A chain drive turns a screed's auger, and one plate must hold both shafts in place and close the chain's case on the inner side. With the auger's axis as datum, the motor's axis is 230 mm above and must slide from 3 mm lower to 12 mm higher to tension the chain. The motor has an 82.55 mm pilot and two M12 screws 106.4 mm apart. The auger's flanged bearing has four M12 bolts on a 92 mm square, put in from the bearing's side, and a 35 mm shaft passes through. Three M10 bolts fix the plate to the head at (−98, 133), (−102, 57) and (95, 133). The chain runs 56 mm round each axis and pulls with up to 6.2 kN. Nothing may reach lower than 90 mm below the auger's axis. Make 100 a year.

Chain pull tries to draw the two shafts together, so both are held by the same piece of plate. It is laser-cut from 12 mm S235. That thickness gives the bearing's M12 threads one diameter of depth, so no nuts sit inside the case near the chain.

The motor's pilot runs in an upright slot 83 mm wide and 98 mm long, which guides it over the 15 mm of travel. Its screws have slots of 13.5 × 28.5 mm. Between pilot slot and screw slots only 5 mm of metal remain, so the screws need a stiff plate behind them to spread their clamping.

The eight-sided outline follows the chain with room for a folded wall round the edge: 264 mm wide, from 66 mm below the auger's axis to 320 mm above. The auger's shaft passes a 50 mm hole, and the three fixing bolts get 11 mm holes.

The model, in OpenSCAD:

```openscad
// Case back.

$fn = 96;

AUGER_X = -830;
AUGER_Z = 335;
CLEAR_10 = 11;
CLEAR_12 = 13.5;

function both(size) = [-size, size];

// A whole outline from the half that has a positive first coordinate.
function mirrored(half) = concat(
    half,
    [for (i = [len(half) - 1 : -1 : 0]) [-half[i][0], half[i][1]]]
);

function shifted(points, by) = [for (p = points) p + by];

SAE_A_BOLTS = both(53.2);
END_BOLTS = [[-928, 468], [-932, 392], [-735, 468]];
BEARING_BOLTS = [for (u = both(46), v = both(46)) [u, v]];
CHAIN_PITCH = 15.875;
CHAIN_LINKS = 48;
TEETH = 19;
MOTOR_Z = (CHAIN_LINKS - TEETH) * CHAIN_PITCH / 2;  // above the auger
MOTOR_SLIDE = [-3, 12];
CASE_HALF = [[88, -66], [132, 15], [132, 180], [60, 320]];
CASE_BACK_T = 12;
CASE_T = 3;

CASE_BOLTS = shifted(END_BOLTS, [-AUGER_X, -AUGER_Z]);
AUGER_MOTOR_BOLTS = [for (x = SAE_A_BOLTS) [x, MOTOR_Z]];

slide = MOTOR_SLIDE[1] - MOTOR_SLIDE[0];
middle = [0, (MOTOR_SLIDE[0] + MOTOR_SLIDE[1]) / 2];

// A polygon with rounded corners.
module outline(points, radius) {
    offset(r = radius) offset(delta = -radius) polygon(points);
}

module holes(points, d) {
    for (p = points) translate(p) circle(d = d);
}

// Slots along y, with their overall length.
module slots(points, length, d) {
    for (p = points)
        translate(p)
            hull()
                for (y = both((length - d) / 2)) translate([0, y]) circle(d = d);
}

linear_extrude(height = CASE_BACK_T)
    difference() {
        outline(mirrored(CASE_HALF), 2 * CASE_T);
        holes([[0, 0]], 50);
        holes(BEARING_BOLTS, 12);  // tapped M12
        holes(CASE_BOLTS, CLEAR_10);
        slots(shifted([[0, MOTOR_Z]], middle), 83 + slide, 83);  // the motor slides to tension the chain
        slots(shifted(AUGER_MOTOR_BOLTS, middle), CLEAR_12 + slide, CLEAR_12);
    }
```
